- Swing handle for a gloved hand, one at each end of a 14 kg cargo box. Datum: midway between its two pivots.
- Brackets at ±105 mm along the pivot line, each with a 15 mm gap between lugs and an M4 bolt across it, 13 mm off the box wall.
- Each bracket is 33 mm wide and reaches 56 mm below the pivot.
- Hanging, the handle lies along the wall below the brackets. Lifted, it stops level against a bar 7 mm above the pivot's centre.
- Load: 69 N a handle in a steady lift; one handle may briefly take the whole box.
- Sun, rain and drops. 100 a year.

I want a thick grip that weighs little, so it is a hollow bar: 18 mm square, set on its corner, with a 12 mm square hole right through and 3 mm walls. Printing in PA12 gives that in one piece with the arms, and the open ends let the loose powder out. In the middle the corners are rounded to 7 mm, nearly round in the hand, which leaves 2.2 mm of wall there.

The grip lies 68 mm from the pivots. Hanging, its edge then just passes the brackets' lower ends at 56 mm. Lifted level, it leaves about 70 mm to the wall for a gloved hand, and 196 mm between the arms.

The arms are 14 mm wide to turn in the 15 mm gaps, with round ends and 4.5 mm pivot holes. In a steady lift the middle of the grip sees at most 34.5 N × 105 mm = 3.6 N m, about 8 MPa. With the whole box on one handle that doubles, still well inside PA12.

The part in CadQuery (millimetres):

```python
"""Box handle. A hollow grip on two arms, about its pivots; its square ends stand on a corner."""

import cadquery as cq

CLEAR = {3: 3.4, 4: 4.5, 5: 5.5}
HANDLE_Y = 105
HANDLE_L = 68
HANDLE_ARM = 14
GRIP_W = 18
GRIP_WALL = 3
LUG_T = 9
LUG_GAP = 15

end = HANDLE_Y + LUG_GAP / 2 + LUG_T


def square(width, radius):
    """A rounded square that stands on a corner."""
    return cq.Sketch().rect(width, width, angle=45).vertices().fillet(radius)


arm = (
    cq.Workplane("YZ", origin=(HANDLE_Y, -HANDLE_L / 2, 0))
    .slot2D(HANDLE_L + HANDLE_ARM, HANDLE_ARM)
    .extrude(HANDLE_ARM / 2, both=True)
)
square_end = (
    cq.Workplane("YZ", origin=(end, -HANDLE_L, 0))
    .placeSketch(square(GRIP_W, 2.5))
    .extrude(-LUG_GAP - 2 * LUG_T)
)
grip = (
    cq.Workplane("YZ", origin=(0, -HANDLE_L, 0))
    .placeSketch(square(GRIP_W, 7))
    .extrude(HANDLE_Y, both=True)
)
hollow = (
    cq.Workplane("YZ", origin=(0, -HANDLE_L, 0))
    .placeSketch(square(GRIP_W - 2 * GRIP_WALL, 2))
    .extrude(end, both=True)
)
pivots = cq.Workplane("YZ").circle(CLEAR[4] / 2).extrude(end, both=True)

result = (
    arm.union(square_end)
    .mirror("YZ", union=True)
    .union(grip)
    .cut(hollow)
    .cut(pivots)
)
```
